Four upright corner members carry a 180 kg conveyor cell; one cell is built a year. Heights count from the member's lower end.

- Below: a levelling foot with an M8 stud, 20 mm engaged at work and 36 mm when the cell is lowered onto its castors
- On top of one of them: a signal tower with an M8 x 25 stud
- Long rails of 40 x 40 mm profile, slot 8, meet it with their centres at 145 and 1215 mm, joined by outside plates with M6 screws
- On two of them: a board whose top edge is flush at 1395 mm, with M6 screws at 660, 1005 and 1350 mm, hung on an 8 mm dowel at 830 mm that reaches 28 mm in and carries 135 N
- Later additions must fit at any height
- Hands touch the free ends

Rails, board and later additions all want M6 screws at heights of their own, so the post is the same 40 x 40 mm slot profile as the rails, in 6063-T6, sawn to 1395 mm. Nothing has to be welded or drilled for them.

Both ends are tapped M8 in the core, 40 mm deep. The foot needs 36 mm of that when it is screwed in; the tower needs 25.

Screws in a slot hold only by friction and could creep under the board's weight. An 8 mm hole, reamed through both webs 830 mm up, takes a dowel that carries the 135 N positively. All four posts are drilled alike, so there are no left and right ones to mix up.

The ends stand free, so their edges are broken by 0.3 mm.

The model, in build123d:

```python
"""Post. It lies along x with its middle on the origin; its lower end is at x = -697.5, and the board's side is +z.
BOARD_PIN_Z counts from the floor, and the lower end stands POST_FOOT above that."""

from collections import namedtuple
from build123d import *

PITCH = {3: 0.5, 4: 0.7, 5: 0.8, 6: 1, 8: 1.25}  # ISO metric coarse
CORE = {3: 2.5, 4: 3.3, 5: 4.2, 6: 5, 8: 6.8}  # tap drills
DRILL_POINT = 0.3  # a 118 degree point, in diameters
EDGE_BREAK, WINDOW_RIM = 0.3, 200  # pieces too large for the tumbler have their outline broken, and every window with a rim longer than this
PROFILE = 40  # slot profile 40 x 40, slot 8
HALF = PROFILE / 2
SLOT_W, SLOT_LIP, SLOT_ROOM, SLOT_DEEP, SLOT_FLOOR = 8.2, 4.5, 20.6, 11.5, 13.6
CORNER_VOID, CORNER_WALL, CORNER_R = 6, 2, 2
CORE_THREAD = 35
FRAME_D = 620
POST_FOOT, POST_L, POST_THREAD = 40, 1395, 40
CROSS_L = FRAME_D - 2 * PROFILE
BOARD_PIN_Z = 870
BOARD_PIN_D = 8
Drilled = namedtuple("Drilled", "at along d depth tap thread sink ream pitch", defaults=(0, 0, 0, 0, 0))


def grid(dx, dy):
    return [(i * dx / 2, j * dy / 2) for i in (-1, 1) for j in (-1, 1)]


def tapped(at, along, m, thread):
    """A metric thread of that length, drilled three pitches deeper."""
    return Drilled(at, along, CORE[m], thread + 3 * PITCH[m], m, thread)


def pin_hole(at, along, d, depth):
    """Drilled, and reamed H7 for a dowel."""
    return Drilled(at, along, d - 0.2, depth, ream=d)


def drill(holes):
    """Takes drilled, tapped, reamed and countersunk holes out of the part that is being built."""
    for hole in holes:
        way, r = Vector(hole.along).normalized(), (hole.ream or hole.d) / 2
        mouth = Plane(Vector(hole.at), z_dir=way)
        cuts = [Solid.make_cylinder(r, hole.depth, mouth), Solid.make_cone(hole.d / 2, 0, DRILL_POINT * hole.d, mouth.offset(hole.depth))]
        if hole.tap:
            cuts.append(Solid.make_cylinder(hole.tap / 2, hole.thread, mouth))
        if hole.sink:
            cuts.append(Solid.make_cone(hole.sink / 2, 0, hole.sink / 2, mouth))
        for cut in cuts:
            add(cut, mode=Mode.SUBTRACT)


def section(points, plane=Plane.XZ, blends=()):
    """A closed outline; blends are (corner, radius)."""
    with BuildSketch(plane) as outline:
        with BuildLine():
            Polyline(*points, close=True)
        make_face()
        for corner, radius in blends:
            fillet(outline.vertices().sort_by_distance((*corner, 0))[0], radius)
    return outline.sketch


def rims(face):
    """A face's outline, then its windows."""
    return [face.outer_wire(), *[wire for wire in face.inner_wires() if wire.length > WINDOW_RIM]]


def break_edges(piece, axis=Axis.Z):
    """Breaks the rims of the first and the last face, along that axis, of the part that is being built."""
    faces = piece.faces().sort_by(axis)
    chamfer([edge for face in (faces[0], faces[-1]) for wire in rims(face) for edge in wire.edges()], EDGE_BREAK)


def profile_outline():
    """The corners of the slot profile's section, and of its four corner voids."""
    knee = HALF - SLOT_DEEP + (SLOT_ROOM - SLOT_FLOOR) / 2
    slot = [(SLOT_W / 2, HALF), (SLOT_W / 2, HALF - SLOT_LIP), (SLOT_ROOM / 2, HALF - SLOT_LIP), (SLOT_ROOM / 2, knee), (SLOT_FLOOR / 2, HALF - SLOT_DEEP)]
    side = [(HALF, HALF), *slot, *[(-u, v) for u, v in reversed(slot)]]
    void = [(HALF - CORNER_WALL - CORNER_VOID / 2 + u * CORNER_VOID / 2, HALF - CORNER_WALL - CORNER_VOID / 2 + v * CORNER_VOID / 2) for u, v in ((1, 1), (-1, 1), (-1, -1), (1, -1))]
    quarters = [lambda u, v: (u, v), lambda u, v: (-v, u), lambda u, v: (-u, -v), lambda u, v: (v, -u)]
    return [turn(*p) for turn in quarters for p in side], [[turn(*p) for p in void] for turn in quarters]


def end_threads(length, deep=CORE_THREAD):
    return [tapped((-way * length / 2, 0, 0), (way, 0, 0), 8, deep) for way in (1, -1)]


POST_HOLES, CROSS_HOLES = end_threads(POST_L, POST_THREAD), end_threads(CROSS_L)
POST_HOLES += [pin_hole((BOARD_PIN_Z - POST_FOOT - POST_L / 2, 0, HALF), (0, 0, -1), BOARD_PIN_D, PROFILE - SLOT_DEEP + 1)]  # through both webs; all four posts are drilled alike
broken = True
length = POST_L
holes = POST_HOLES
broken = broken

outline, voids = profile_outline()
with BuildPart() as bar:
    with BuildSketch(Plane.YZ):
        add(section(outline, Plane.XY, [(corner, CORNER_R) for corner in grid(PROFILE, PROFILE)]))
        for void in voids:
            Polygon(*void, align=None, mode=Mode.SUBTRACT)
        Circle(CORE[8] / 2, mode=Mode.SUBTRACT)
    extrude(amount=length / 2, both=True)
    drill(holes)
    if broken:
        break_edges(bar, Axis.X)

result = bar.part
```
